- Lower front door of a machine cabinet. It closes a bay with 220 V mains wiring behind it and carries the emergency stop.
- The bay is 470 mm wide and 840 mm high; the door lies flush in it. Measure from the bay's centre, x to the right and y up.
- Emergency stop at x = -128, y = 350: 22 mm threaded barrel, nut behind, and a guard ring 88 mm across in front. Allow for a blow of 150 N with the hand.
- Pivots of 6 mm in both rails at x = -217, 10 mm behind the face. Their nylon bushes are 8 mm outside, with flanges 2.5 mm thick in the gaps.
- Magnetic catch with a safety switch under the upper rail at x = 190. Its poles lie 24 mm behind the face, hold with 60 N and also stop the door.
- Flush pull with a body of 39.8 x 103.8 mm.
- One per machine, 40 machines a year.

Someone will hit this door in a hurry, and it must not give way under the button. The stop sits 67 mm below the top edge and 104 mm from the hinge edge, so two folded flanges stiffen the skin close to it. Of a 150 N blow the catch takes only 150 x 89 / 407 = 33 N, and the pivots take the rest.

The door is a pan of 1.5 mm DC01 with 20 mm flanges, laser cut, folded and powder coated. Its 464 x 834 mm leave 3 mm gaps, in which the bush flanges have 0.5 mm of play.

The stop needs a single 22.3 mm hole. The 8 mm bush holes go through the top and bottom flanges, so nothing of the hinge shows in front.

Nylon bushes and powder coat part the door from the frame, and without an earth a 220 V wire that comes loose behind it could make it live under the hand that hits the stop. So an M5 earthing stud, 16 mm long with a 12 mm flange, is welded to the inside of the skin at x = -190, y = 250, and capped during coating to keep it free of powder. It ends 17.5 mm behind the face, within the depth of the folded flanges. The designer of the cabinet's wiring is asked for a flexible 4 mm² green-yellow lead, from an M5 ring terminal under a locking nut on the stud to a free way of the earth bar. The stud is only 27 mm from the pivots' line, so the lead's end moves less than 60 mm as the door opens. The door is earthed only once that lead is on.

A tab 40 mm wide, folded in from the top flange to 24 mm behind the face, bears on the catch. The opening for the pull, 40 x 104 mm, is at mid-height near the free edge.

The model, in build123d:

```python
"""Stop door."""

import math
from itertools import product as every
from build123d import *

X, Y, Z, ORIGIN = Vector(1, 0, 0), Vector(0, 1, 0), Vector(0, 0, 1), (0, 0, 0)
CUT = Mode.SUBTRACT


def pair(half, about=0):
    """The two values that lie half to either side of about."""
    return (about - half, about + half)


def grid(xs, ys, zs):
    """Every point with one of these x, y and z."""
    return list(every(*(v if isinstance(v, (tuple, list)) else (v,) for v in (xs, ys, zs))))


CLEARANCE = {3: 3.4, 4: 4.5, 5: 5.5, 6: 6.6, 8: 9, 10: 11}
LENGTH, DEPTH, HEIGHT = 2120, 1180, 1750
TUBE = 40
SILL_Z, WAIST_Z, END_WAIST_Z, HEAD_Z = 105, 985, 925, HEIGHT - TUBE  # undersides of the rails
POST_X = (LENGTH - TUBE) / 2
INNER_Y = DEPTH / 2 - TUBE
UPPER_MULLIONS, LOWER_MULLIONS = (-510, 585), (-770, -120, 530)
SHEET, BEND_R, DOOR_DEPTH = 1.5, 1.5, 20
DOOR_GAP = 3
DOOR_SPLIT_X = 5  # between the chamber door and the control door
PIVOT_IN, PIVOT_DEPTH, BUSH_D = 15, 10, 8  # from the hinge edge and from the face
CATCH_IN = 42
STRIKE_W, STRIKE_H, STRIKE_DEPTH = 40, 18, 24  # the tab that a catch pulls on
PANEL_SCREW_IN = 40
PANEL_LUG_SCREW = 15
PULL_W, PULL_H, PULL_IN, PULL_RIM = 48, 112, 57, 4
BUTTON_HOLE = 22.3
STOP_AT = (657, 915)
EARTH_AT, EARTH_FLANGE, EARTH_STUD = (-190, 250), (12, 1), (5, 16)  # from the door's middle; diameter and length of the weld stud's flange and of its M5 thread


class Leaf:
    """A door or panel that fills an opening of the frame; hinge is -1 left, 1 right, 0 screwed."""

    def __init__(self, piece, side, across, heights, hinge):
        self.piece, self.side, self.across, self.heights, self.hinge = piece, side, across, heights, hinge


UPPER, LOWER = (WAIST_Z + TUBE, HEAD_Z), (SILL_Z + TUBE, WAIST_Z)
END_UPPER, END_LOWER = (END_WAIST_Z + TUBE, HEAD_Z), (SILL_Z + TUBE, END_WAIST_Z)


def bays(mullions):
    posts = sorted((-POST_X, *mullions, POST_X))
    return [(a + TUBE / 2, b - TUBE / 2) for a, b in zip(posts, posts[1:])]


def halves(bay, split):
    return (bay[0], split + DOOR_GAP / 2), (split - DOOR_GAP / 2, bay[1])


FRONT_UPPER, FRONT_LOWER = bays(UPPER_MULLIONS), bays(LOWER_MULLIONS)
REAR_UPPER, REAR_LOWER = bays([-x for x in UPPER_MULLIONS]), bays([-x for x in LOWER_MULLIONS])
FRONT_PAIR, REAR_PAIR, END_PAIR = halves(FRONT_UPPER[1], DOOR_SPLIT_X), halves(REAR_UPPER[1], sum(REAR_UPPER[1]) / 2), halves(pair(INNER_Y), 0)
LEAVES = {
    "narrow panel": Leaf("Narrow panel", "front", FRONT_LOWER[0], LOWER, 0),
    "load door": Leaf("Load door", "front", FRONT_UPPER[0], UPPER, -1),
    "chamber door": Leaf("Chamber door", "front", FRONT_PAIR[0], UPPER, -1),
    "control door": Leaf("Control door", "front", FRONT_PAIR[1], UPPER, 1),
    "unload door": Leaf("Unload door", "front", FRONT_UPPER[2], UPPER, 1),
    "generator door": Leaf("Lower door", "front", FRONT_LOWER[1], LOWER, -1),
    "pump door": Leaf("Lower door", "front", FRONT_LOWER[2], LOWER, 1),
    "stop door": Leaf("Stop door", "front", FRONT_LOWER[3], LOWER, -1),
    "right front door": Leaf("End door", "right", END_PAIR[0], END_UPPER, -1),
    "right rear door": Leaf("End door", "right", END_PAIR[1], END_UPPER, 1),
    "front fan door": Leaf("Front fan door", "right", END_PAIR[0], END_LOWER, -1),
    "rear fan door": Leaf("Rear fan door", "right", END_PAIR[1], END_LOWER, 1),
    "left rear door": Leaf("End door", "left", END_PAIR[0], END_UPPER, -1),
    "left front door": Leaf("End door", "left", END_PAIR[1], END_UPPER, 1),
    "rear gas door": Leaf("Gas door", "left", END_PAIR[0], END_LOWER, -1),
    "front gas door": Leaf("Gas door", "left", END_PAIR[1], END_LOWER, 1),
    "unload panel": Leaf("Unload panel", "rear", REAR_UPPER[0], UPPER, 0),
    "right service door": Leaf("Service door", "rear", REAR_PAIR[0], UPPER, -1),
    "left service door": Leaf("Service door", "rear", REAR_PAIR[1], UPPER, 1),
    "load panel": Leaf("Load panel", "rear", REAR_UPPER[2], UPPER, 0),
    "mains panel": Leaf("Mains panel", "rear", REAR_LOWER[0], LOWER, 0),
    "exhaust panel": Leaf("Exhaust panel", "rear", REAR_LOWER[1], LOWER, 0),
    "vent panel": Leaf("Vent panel", "rear", REAR_LOWER[2], LOWER, 0),
    "inlet panel": Leaf("Inlet panel", "rear", REAR_LOWER[3], LOWER, 0),
}


def facing(at=ORIGIN, z=Z, x=None):
    """The place at a point, with its z axis and, if it matters, its x axis."""
    return Plane(at, x_dir=x or (Y if abs(z.X) > 0.9 else X), z_dir=z).location


def plate(xs, ys, zs, r=0, mode=Mode.ADD):
    """A rectangle between these limits, with corners of radius r, extruded along z."""
    with BuildSketch(Plane.XY.offset(min(zs))) as outline:
        with Locations((sum(xs) / 2, sum(ys) / 2)):
            Rectangle(abs(xs[1] - xs[0]), abs(ys[1] - ys[0]))
        if r:
            fillet(outline.vertices(), r)
    extrude(outline.sketch, abs(zs[1] - zs[0]), dir=Z, mode=mode)


def sketch_of(corners, plane):
    """An outline of corners (u, v) or (u, v, radius)."""
    with BuildSketch(plane) as outline:
        Polygon(*[corner[:2] for corner in corners], align=None)
        for u, v, r in (corner for corner in corners if len(corner) == 3):
            fillet(outline.vertices().sort_by_distance((u, v, 0))[0], r)
    return outline.sketch


def prism(corners, along, limits, mode=Mode.ADD):
    """An outline, extruded along X (u, v = y, z), Y (x, z) or Z (x, y)."""
    plane = Plane.YZ if along == X else Plane.XZ if along == Y else Plane.XY
    extrude(sketch_of(corners, Plane(along * min(limits), plane.x_dir, plane.z_dir)), abs(limits[1] - limits[0]), dir=along, mode=mode)


def folded(path, t, along, limits, r=None):
    """Sheet of thickness t on the left of a path with square bends of inside radius r, or else t, extruded like a prism."""
    r = r or t
    points = [Vector(*p) for p in path]
    lefts = [Z.cross((b - a).normalized()) for a, b in zip(points, points[1:])]
    near, far = [path[0]], [tuple(points[0] + lefts[0] * t)[:2]]
    for point, before, after in zip(points[1:], lefts, lefts[1:]):
        turns_left = before.cross(after).Z > 0
        near.append((point.X, point.Y, r + t if turns_left else r))
        far.append((*tuple(point + (before + after) * t)[:2], r if turns_left else r + t))
    prism([*near, path[-1], tuple(points[-1] + lefts[-1] * t)[:2], *far[::-1]], along, limits)


def rod(d, length, starts=(ORIGIN,), way=Z, mode=Mode.ADD):
    with Locations(*[facing(start, way) for start in starts]):
        Cylinder(d / 2, length, align=(Align.CENTER, Align.CENTER, Align.MIN), mode=mode)


def drill(d, depth, mouths=(ORIGIN,), way=-Z):
    rod(d, depth, mouths, way, CUT)


def strike(flange, along, middle):
    """A tab folded in from the edge of a pan's flange, which lies that far from the pan's middle."""
    path = [(flange, -2 * (BEND_R + SHEET)), (flange, -STRIKE_DEPTH), (flange - math.copysign(STRIKE_H, flange), -STRIKE_DEPTH)]
    folded(path[::-1] if flange > 0 else path, SHEET, along, pair(STRIKE_W / 2, middle))


def on_lugs(leaf):
    """The rear panels are screwed from outside, to lugs on the rails."""
    return leaf.side == "rear" and not leaf.hinge


def leaf_size(leaf):
    return leaf.across[1] - leaf.across[0] - 2 * DOOR_GAP, leaf.heights[1] - leaf.heights[0] - 2 * DOOR_GAP


def on_leaf(name, across, height, z=0):
    """A point of the cabinet's side, from the middle of that leaf's face."""
    return (across - sum(LEAVES[name].across) / 2, height - sum(LEAVES[name].heights) / 2, z)


def fixing_xs(leaf):
    """Where a door's pivots or a panel's screws stand along its top and bottom edges."""
    half = leaf_size(leaf)[0] / 2
    return (leaf.hinge * (half - PIVOT_IN),) if leaf.hinge else pair(half - PANEL_SCREW_IN)


def lug_screws(leaf):
    return grid(fixing_xs(leaf), pair(leaf_size(leaf)[1] / 2 + DOOR_GAP - PANEL_LUG_SCREW), 0)


def from_free_edge(leaf, distance):
    return -leaf.hinge * (leaf_size(leaf)[0] / 2 - distance)


def pan(width, height, depth=DOOR_DEPTH):
    """A sheet with its face on z = 0 and four flanges folded back."""
    corner = BEND_R + SHEET
    folded([(width / 2, -depth), (width / 2, 0), (-width / 2, 0), (-width / 2, -depth)], SHEET, Y, pair(height / 2 - corner))
    folded([(height / 2, -depth), (height / 2, 0), (-height / 2, 0), (-height / 2, -depth)], SHEET, X, pair(width / 2 - corner))


def leaf_pan(name):
    """A leaf's pan, with the holes for its pivots and pull, or for its screws. A door that serves either hand has a strike at both ends."""
    leaf = LEAVES[name]
    width, height = leaf_size(leaf)
    pan(width, height)
    if on_lugs(leaf):
        drill(CLEARANCE[6], SHEET, lug_screws(leaf))  # a size up, for the scatter of the weldment
    else:
        drill(BUSH_D, height, grid(fixing_xs(leaf), height / 2, -PIVOT_DEPTH), -Y)
    if leaf.hinge:
        opening((PULL_W - 2 * PULL_RIM, PULL_H - 2 * PULL_RIM), (from_free_edge(leaf, PULL_IN), 0))
        for hand in sorted({other.hinge for other in LEAVES.values() if other.piece == leaf.piece}):
            strike(hand * leaf.hinge * height / 2, X, from_free_edge(leaf, CATCH_IN))


def opening(size, at=ORIGIN, r=2):
    plate(pair(size[0] / 2, at[0]), pair(size[1] / 2, at[1]), (-SHEET, 0), r, CUT)


with BuildPart() as door:
    leaf_pan("stop door")
    drill(BUTTON_HOLE, SHEET, [on_leaf("stop door", *STOP_AT)])
    for size in (EARTH_FLANGE, EARTH_STUD):  # welded to the inside of the skin, and kept free of powder
        rod(*size, [(*EARTH_AT, -SHEET)], -Z)

result = door.part
```
